Handle for the crank of an easel's lift, turned by one hand for up to 148 turns at a time. Distances are from the crank arm's face.

- Turns freely on a fixed shoulder screw: shoulder 10 mm across and 80 mm long, head 16 mm across and 7 mm high
- The head must not stand out where the palm rests
- The arm's tip is 22 mm wide; fingers must clear it
- About 15 N of hand force in normal use, 100 N if leaned on
- Dry rooms, handled often, no lubrication
- 300 a year

For so many turns the handle should spin in the palm instead of rubbing it, so I make it a ball, 45 mm across, on a slim stem. Black acetal runs dry on the steel screw. At this number it is turned from rod, as a mould would not pay.

The ball's centre is 66 mm out, which leaves over 40 mm between ball and arm for the fingers. The 19 mm stem stays within the arm's tip, and an 8 mm radius blends it into the ball.

The 10.3 mm bore gives running clearance. Its seat is 79.5 mm from the inner end, so the screw tightens on its own shoulder and leaves the grip 0.5 mm of end play. A 17 mm recess sinks the head level with the ball's surface.

CAD program (FreeCAD, mm):

```python
"""Grip."""

import FreeCAD as App
import Part
from FreeCAD import Vector

END_PLAY = 0.5  # of the grip, along the screw's shoulder
BALL_D, BALL_AT, STEM_D, STEM_R = 45, 66, 19, 8
GRIP_BORE, GRIP_RECESS, GRIP_SCREW_L = 10.3, 17, 80  # for an ISO 7379 shoulder screw
GRIP_SEAT = GRIP_SCREW_L - END_PLAY

ball = Part.makeSphere(BALL_D / 2, Vector(0, 0, BALL_AT))
recess = Part.makeCylinder(GRIP_RECESS / 2, BALL_D, Vector(0, 0, GRIP_SEAT))
bore = Part.makeCylinder(GRIP_BORE / 2, BALL_AT + BALL_D)

grip = Part.makeCylinder(STEM_D / 2, BALL_AT).fuse(ball).removeSplitter()
neck = [
    e for e in grip.Edges
    if e.Vertexes and all(BALL_AT - BALL_D / 2 < v.Z < BALL_AT for v in e.Vertexes)
]
grip = grip.makeFillet(STEM_R, neck)
grip = grip.cut(bore).cut(recess).removeSplitter()

result = grip
Part.show(result)
```
